A robot's wiring and air tubes pass up through the hollow drive shaft of its base joint. The shaft spins at up to 3,750 rpm, and something has to stand between the two.

1. The shaft's bore is 23 mm and must not be touched.
2. The bundle is 20.5 mm across, lies greased and twists by 170° each way.
3. Two plastic bushes hold the part, one at each end. Their sockets are 22.1 mm wide and 3 mm deep, and the socket floors are 95 mm apart. The bushes' mouths are 20.9 mm wide.
4. One bush turns slowly with the joint, so the part must not be clamped lengthwise.
5. One thousand a year are needed.

Between the bundle and the spinning bore there is only 1.25 mm a side, and it has to hold a wall and a running gap. I use a 22 mm tube with a 0.5 mm wall. That leaves 21 mm inside for the bundle and 0.5 mm to the shaft. A plastic tube this thin could bow into the shaft over its length, so I take stainless steel 304, which also needs no coating that could wear off.

Bright drawn tube comes with a smooth bore, so sawing to 94.5 mm is the only forming step. The length leaves 0.5 mm of end room between the socket floors. The bushes' mouths are 0.1 mm narrower than the tube's bore, so they cover the cut edges by only 0.05 mm a side, and the tube's play in its sockets, also 0.05 mm a side, can use that up. The leads can then touch an edge, and a burr would cut into them. So both ends must be deburred after sawing, inside and out, and their inner edges rounded by 0.2 mm.

The part in CadQuery (millimetres):

```python
"""J1 cable sleeve.

z points down. z = 0 is the face of the joint's reducer, 11 mm below the floor of the upper socket.
The upper bush turns with the joint; the lower one sits in a fixed bracket.
"""

import cadquery as cq

END_ROOM = 0.5
BRACKET_SEAT = 88
J4_BRACKET_SEAT = -6
BEARING = {"688": (8, 16, 5), "6900": (10, 22, 6), "6902": (15, 28, 7), "6804": (20, 32, 7), "6806": (30, 42, 7), "6811": (55, 72, 9)}
J1_FACE = 170
J4_FACE = -67.5
HOLLOW = {
    "J1": dict(bearing="6806", end=74, seal=37, sleeve=22, bush=27),
    "J4": dict(bearing="6804", end=57.5, seal=28, sleeve=16, bush=20),
}
SLEEVE_WALL = 0.5
WASHER = {"J1": dict(thick=0.8, gap=1, free=1.9), "J4": dict(thick=0.5, gap=0.7, free=1.4)}
BUSH_FLANGE = 1
BUSH_SOCKET = 3


def bush_start(joint):
    """From a flexspline's face to the floor of the bearing seat in the moving link, where the sleeve's bush begins."""
    return BEARING[HOLLOW[joint]["bearing"]][2] + WASHER[joint]["gap"]


BRACKET_FACE = {"J1": J1_FACE - BRACKET_SEAT, "J4": J4_BRACKET_SEAT - J4_FACE}


def sleeve_span(joint):
    """The sleeve stands in the bracket's bush, and has end room in the moving link's."""
    return END_ROOM - bush_start(joint) - BUSH_SOCKET, BRACKET_FACE[joint] - BUSH_FLANGE + BUSH_SOCKET


joint = "J1"

(start, end), r = sleeve_span(joint), HOLLOW[joint]["sleeve"] / 2
sleeve = (
    cq.Workplane("XY")
    .workplane(offset=start)
    .circle(r)
    .circle(r - SLEEVE_WALL)
    .extrude(end - start)
)

result = sleeve
```
